Behind a welding robot, a 6 mm steel plate with sockets closes a window of 224 × 246 mm in a cast box. The joint must keep out splashed water and dust, and survive being opened when a battery is changed. Round the window runs a machined ledge, 8 mm wide and 2 mm below the face on which the plate is screwed down metal to metal; its outer wall measures 240 × 262 with 10 mm corners. Six M6 screws outside that wall do the pulling. There is no pressure difference, and temperatures run from 0 to 45 °C. 1,500 a year.

The plate seats on metal, so the seal's squeeze is fixed by the ledge's depth and not by the fitter. A 3 mm sheet in a 2 mm rebate is squeezed by a third, enough for closed-cell foam to seal against splashes and little enough for it to recover after opening. Solid rubber squeezed that far would bow the plate between six screws.

The ring is 239.4 × 261.4 outside, 0.3 mm inside the wall, which shows the fitter where it goes but does not hold it. The window stands upright, and the top side of so limp a ring would sag off the ledge before the plate is on, and again at each battery change. The foam must therefore be bought with adhesive on one face, and the ring stuck to the clean, dry ledge. Its band is 6.5 mm wide, which leaves 1.2 mm of ledge on the window side for the foam to spread. Inner and outer corners both have 10 mm radii.

It needs no screw holes. A steel-rule die cuts it in one stroke and is cheap enough for this number.

The model, in build123d:

```python
"""Plate gasket."""

from dataclasses import dataclass
from functools import cache
from math import acos, sin, tan
from build123d import *

STOCK = 3  # on cast faces that are machined
ADD, CUT = Mode.ADD, Mode.SUBTRACT
UP = (0, 0, 1)
LEFT = (0, 1, 0)
FRONT = (1, 0, 0)
BACK = (-1, 0, 0)


def plane(way, x=0, y=0, z=0):
    """A sketch plane that looks that way. Its x is the link's x, or the link's y on front and back faces."""
    return Plane((x, y, z), x_dir=LEFT if way[0] else FRONT, z_dir=way)


def outline(*corners):
    """A sketch through corners (x, y) or (x, y, radius)."""
    points, runs = [Vector(*c[:2]) for c in corners], []
    for k, (corner, p) in enumerate(zip(corners, points)):
        if len(corner) < 3 or not corner[2]:
            runs.append((p, p))
            continue
        back, on = (points[k - 1] - p).normalized(), (points[(k + 1) % len(points)] - p).normalized()
        r, half = corner[2], acos(back.dot(on)) / 2
        runs.append((p + back * (r / tan(half)), p + (back + on).normalized() * (r / sin(half) - r), p + on * (r / tan(half))))
    edges = []
    for run, after in zip(runs, runs[1:] + runs[:1]):
        if len(run) == 3:
            edges.append(Edge.make_three_point_arc(*run))
        if (after[0] - run[-1]).length > 1e-6:
            edges.append(Edge.make_line(run[-1], after[0]))
    face = Face(Wire(edges))
    return face if face.normal_at().Z > 0 else outline(*corners[::-1])


def rectangle(x0, x1, y0, y1, r=0):
    return outline((x0, y0, r), (x1, y0, r), (x1, y1, r), (x0, y1, r))


def slab(sketch, z0, z1, at=Plane.XY, draft=0, mode=ADD):
    """Extrudes a sketch from z0 to z1 above a plane; with draft it narrows toward z1."""
    face, way = at.offset(z0).location * sketch, at.z_dir * (1 if z1 > z0 else -1)
    return extrude(face if face.normal_at().dot(way) > 0 else -face, abs(z1 - z0), taper=draft, mode=mode)


@dataclass(frozen=True, eq=False)
class Flat:
    """A machined pad or rebate. band: how wide the metal is, where it runs round a window."""

    at: Plane
    x0: float
    x1: float
    y0: float
    y1: float
    band: float = 0

    def tools(self):
        return [self.at.location * Solid.extrude(rectangle(self.x0, self.x1, self.y0, self.y1, 10), (0, 0, STOCK + 1))]


BOX_BACK = -512
TOWER_TOP = 328
PANEL = plane(BACK, BOX_BACK, 0, 186)
TOWER_LID = plane(UP, -456, 0, TOWER_TOP + 2)
PANEL_WINDOW, HAND_HOLE, GASKET_T, REBATE = (-112, 112, -118, 128, 14), (-25, 25, -95, 95, 12), 3, 2
PANEL_REBATE, LID_REBATE = (Flat(at.offset(-REBATE), x0 - 8, x1 + 8, y0 - 8, y1 + 8, 14) for at, (x0, x1, y0, y1, _) in ((PANEL, PANEL_WINDOW), (TOWER_LID, HAND_HOLE)))


def gasket_outline(rebate, inset):
    x0, x1, y0, y1, r = rebate.x0 + inset, rebate.x1 - inset, rebate.y0 + inset, rebate.y1 - inset, 10
    return (x0, y0, r), (x1, y0, r), (x1, y1, r), (x0, y1, r)


GASKET_EDGES = (0.3, 6.8)  # outer and inner, from the rebate's wall


def gasket(rebate):
    with BuildPart() as part:
        for inset, mode in zip(GASKET_EDGES, (ADD, CUT)):
            slab(outline(*gasket_outline(rebate, inset)), 0, GASKET_T, mode=mode)
    return part.part


@cache
def make_plate_gasket():
    return gasket(PANEL_REBATE)


result = make_plate_gasket()
```
